- Ground runner of a training drone, one on each side; 400 a year.
- Datum: the leg's axis, which meets the runner at mid-length.
- The leg's foot is a closed sleeve, bored 16.1 mm and 50 mm long, centred on the datum. The runner is bonded in it, and a 3 mm pin crosses it nearly level, 19 mm from the datum.
- Rubber caps with a 15.4 mm bore are pushed on both ends and touch the ground.
- So that the craft stands safely on a slope, the caps must touch at least 180 mm in front of the leg and behind it.
- The craft packs into an 800 mm case.
- Worst landing: about 310 N upward on one cap.
- Grass, grit and dry weather.

The sleeve and the caps both want a plain 16 mm round, so this is a straight tube, sawn, drilled once and anodised.

Its length is 416 mm. The caps then touch about 205 mm either side of the leg, past the 180 mm asked.

The worst landing sets the alloy. From the sleeve's end to the cap is 180 mm, so 310 N gives 56 N m. A 1 mm wall has a section modulus of 166 mm³, which means about 335 MPa. That is more than 6061-T6 can bear without bending for good, so the tube is 7075-T6.

The 3 mm pin hole goes through both walls, nearly level. It lies close to the neutral line of upward bending and inside the bonded sleeve, so it hardly weakens the tube.

CAD program (CadQuery, mm):

```python
"""Skid."""

import cadquery as cq

SKID_D = 16
SKID_WALL = 1
SKID_L = 416
TEE_PIN_X, TEE_PIN_D = 19, 3


def tube(d, wall, length, plane):
    return (
        cq.Workplane(plane)
        .circle(d / 2)
        .circle(d / 2 - wall)
        .extrude(length)
    )


pin_hole = (
    cq.Workplane("XZ", origin=(TEE_PIN_X, 0, 0))
    .circle(TEE_PIN_D / 2)
    .extrude(SKID_D, both=True)
)

skid = tube(
    SKID_D, SKID_WALL, SKID_L, cq.Plane.named("YZ", origin=(-SKID_L / 2, 0, 0))
).cut(pin_hole)

result = skid
```
